Where a motor's power connector stands up into the drive housing above it, water must be kept out of the gap between the two, on 6,000 units a year that are hosed down and run hot. Centred on the connector, which is 14 mm across, the housing's floor is 3 thick with a hole of 18.6 at its top and 18.7 at its underside, and the motor's flat painted top lies 2.6 below that underside. This top ends 10.8 ahead of the connector's middle, at a step that rises to the housing's floor. The housing is lowered on with the piece already in it, up to 0.8 mm behind its final place, and is then slid forward and screwed down.

Silicone suits a hot joint that must seal under light pressure, and the shape is a small round pressing moulded from a weighed charge.

- The neck is 18.8 across, slightly over the hole, to keep the bush in the housing while it is carried and lowered. That grip alone is not sure: it is only 0.1 to 0.2, while moulded silicone of this size varies by about 0.25 either way, so a neck of 18.55 is loose and can drop out. The neck is therefore stuck into the hole with a thin bead of silicone adhesive, cured before the housing is lowered; a thicker neck would narrow the bore. It is as high as the floor is thick, with a tapered top to start it.
- The shoulder below the floor is 21 across and 3.15 high when free. In the 2.6 gap it is squeezed by a sixth, which also takes up a slightly uneven casting.
- Its lower end tapers to a ring 1.5 wide, so the pressure is concentrated there and the edge can slide on the motor.
- The bore is 16, leaving 1 round the connector. That covers the 0.8 by which the housing arrives out of place.

The part in build123d (millimetres):

```python
"""Lead bush. Seals the drive housing to the motor, round the motor's connector, squeezed a sixth. The underside of the housing's floor is z = 0.

Its neck is stuck into the floor's hole with silicone adhesive.
"""

from build123d import *

SHAFT_HEIGHT = 48
HALF = SHAFT_HEIGHT
PAD_TOP = 50.5
COVER_WALL = 3
FLOOR_Z = SHAFT_HEIGHT + PAD_TOP
BUSH_D, BUSH_NECK, BUSH_BORE = 21, 18.6, 16


def turned(profile):
    """A solid of revolution about Z from its (radius, z) corners."""
    return Solid.revolve(Face(Wire.make_polygon([(r, 0, z) for r, z in profile])), 360, Axis.Z)


BUSH_H = FLOOR_Z - SHAFT_HEIGHT - HALF + 0.15

with BuildPart() as bush:
    add(turned([(BUSH_BORE / 2, COVER_WALL), (BUSH_NECK / 2 - 0.3, COVER_WALL), (BUSH_NECK / 2 + 0.1, COVER_WALL - 0.8), (BUSH_NECK / 2 + 0.1, 0), (BUSH_D / 2, 0),
                (BUSH_D / 2, -BUSH_H + 0.5), (BUSH_D / 2 - 0.5, -BUSH_H - 0.5), (BUSH_BORE / 2 + 0.5, -BUSH_H - 0.5), (BUSH_BORE / 2, -BUSH_H + 0.5)]))

result = bush.part
```
